We want a small lever on the lower end of a steering spindle. When the rider turns the handlebar, up to 20° each way, it pushes one of two spring plungers aside; let go, and the plunger pushes it back.

From the spindle's axis, the plungers' common centreline is 39 mm forward. At rest their flat faces are 9.53 mm apart, with the lever's end between them. The push is 56 N at first and 105 N at full lock. The spindle is 25 mm in diameter with two flats 20 mm apart, which run fore and aft when the handlebar is straight, and 30 mm rings clamp the lever from above and below.

The lever is fitted while the steering head is on the bench, and then goes down with the spindle through a 53.3 mm hole with a notch. The notch is 11 mm wide and ends 38.5 mm from the hole's centre. The head can be held 7 mm back as it passes. The lever works outdoors, in a closed but unsealed box that lets in damp and cold; five a year.

The lever is flat, so it is laser cut from 4.76 mm S235 plate, tumbled to smooth the edge that rubs on the plungers, and zinc plated.

Its end is a round lobe of 9.5 mm, centred at 40 mm. Being round, it touches the flat plungers along a line at any angle. The nominal play is 0.03 mm; a laser edge varies by more, so the fit is checked at assembly.

The hub is 38 mm across, wider than the clamping rings, and its bore has flats 20.25 mm apart to turn with the spindle. Held 7 mm back, hub and lobe reach 26 and 37.8 mm from the hole's centre, so both pass.

The arm is 8 mm wide. At the hub's edge, 105 N × 21 mm on a section of 8 x 4.76 mm gives 43 MPa, low for mild steel.

The part in OpenSCAD (millimetres):

```openscad
// Centring arm.

$fn = 96;

PLATE_5 = 4.76;
BEARING_6005 = [25, 47, 12];
STEM_FLATS = 20;
ARM_HUB_D = 38;
ARM_W = 8;
ARM_L = 40;
LOBE_D = 9.5;

eps = 0.01;

module arm_profile() {
    circle(d = ARM_HUB_D);
    translate([0, -ARM_W / 2])
        square([ARM_L, ARM_W]);
    translate([ARM_L, 0])
        circle(d = LOBE_D);
}

module stem_bore() {
    intersection() {
        circle(r = BEARING_6005[0] / 2 + 0.15);
        square([ARM_HUB_D, STEM_FLATS + 0.25], center = true);
    }
}

difference() {
    linear_extrude(height = PLATE_5)
        arm_profile();
    translate([0, 0, -eps])
        linear_extrude(height = PLATE_5 + 2 * eps)
            stem_bore();
}
```
